Front wall of the casing round an oil bath. Fittings are screwed to it from outside, when its back can no longer be reached.

Datum: machine centreline, heights from the floor.

- The side walls, with inner faces 703 apart, begin 0.5 behind its back. The casing's floor bends up below 493; a deck lies on top at 938.5.
- Corner posts overlap its outer face beyond x = ±310. Their inside bends begin at x = ±351.
- Two 30 × 30 angles that carry the tank meet its back at x = ±225 to ±255, tops at 933, with 400 N each.
- Drip tray, 100 N at 100 ahead: M5 at x = ±208, heights 749 and 829.
- Cable duct: M4 at x = ±196, height 622.
- Vessel holders, 50 N at 80 ahead and 15 N m of twist: M6 at x = ±326, heights 565 and 600.
- Two cables in grommets for 12 mm holes: x = ±20, height 611.
- 40 a year.

The load from the tank runs down in the plane of the wall, so a flat 1.5 mm sheet of DC01 is enough. The posts and angles welded to it stiffen it, and it needs no bends of its own. It measures 702 × 445.5, and so ends where the posts' bends begin; any wider, and it wouldn't lie flat against them.

An M6 thread cut in 1.5 mm would have one and a half turns, and loose nuts can't be held from behind. All ten screws therefore go into self-clinching nuts, pressed in before the casing is welded. Their holes are 5.4 for M4, 6.4 for M5 and 8.7 for M6. The laser cuts these, the two 12 mm cable holes and the outline in one setting, so the fittings line up with each other.

The part in FreeCAD (millimetres):

```python
"""Front panel."""

import FreeCAD as App
import Part
from FreeCAD import Vector

SHEET = 1.5
STOUT = 2
CLINCH_HOLE = {4: 5.4, 5: 6.4, 6: 8.7}  # for self-clinching nuts
CASE_W = 710
CASE_Z = 490
DECK_Z = 940
CASE_TOP = DECK_Z - SHEET
PANEL_Z = CASE_Z + 2 * SHEET  # lower edge of the panels, clear of the floor's bends
PANEL_X = CASE_W / 2 - STOUT
GROMMET_HOLE = 12
HOOD_GAP = 1
TRAY_H = 67
TRAY_Z = DECK_Z + HOOD_GAP - TRAY_H
GUSSET_X = 224
GUSSET_HOLE_IN = 16
GUSSET_HOLES = (45, 125)
DUCT_W = 370
DUCT_Z = 600
DUCT_EAR_Z = 22
DUCT_SCREW_X = DUCT_W / 2 + 11
DUCT_LEADS = [(-20, DUCT_Z + 11), (20, DUCT_Z + 11)]  # grommets in the front panel
HOLDER_X = 326
HOLDER_BOLT_ZS = (565, 600)


def pierce(shape, centres, d, reach=5):
    holes = [Part.makeCylinder(d / 2, 2 * reach, Vector(x, -reach, z), Vector(0, 1, 0)) for x, z in centres]
    return shape.cut(holes)


GUSSET_SCREWS = [(way * (GUSSET_X - GUSSET_HOLE_IN), TRAY_Z - down) for way in (-1, 1) for down in GUSSET_HOLES]
DUCT_SCREWS = [(way * DUCT_SCREW_X, DUCT_Z + DUCT_EAR_Z) for way in (-1, 1)]
HOLDER_BOLTS = [(way * HOLDER_X, z) for way in (-1, 1) for z in HOLDER_BOLT_ZS]

panel = Part.makeBox(2 * (PANEL_X - STOUT), SHEET, CASE_TOP - PANEL_Z, Vector(STOUT - PANEL_X, 0, PANEL_Z))
panel = pierce(panel, GUSSET_SCREWS, CLINCH_HOLE[5])
panel = pierce(panel, DUCT_SCREWS, CLINCH_HOLE[4])
panel = pierce(panel, HOLDER_BOLTS, CLINCH_HOLE[6])
panel = pierce(panel, DUCT_LEADS, GROMMET_HOLE)

result = panel
Part.show(result)
```
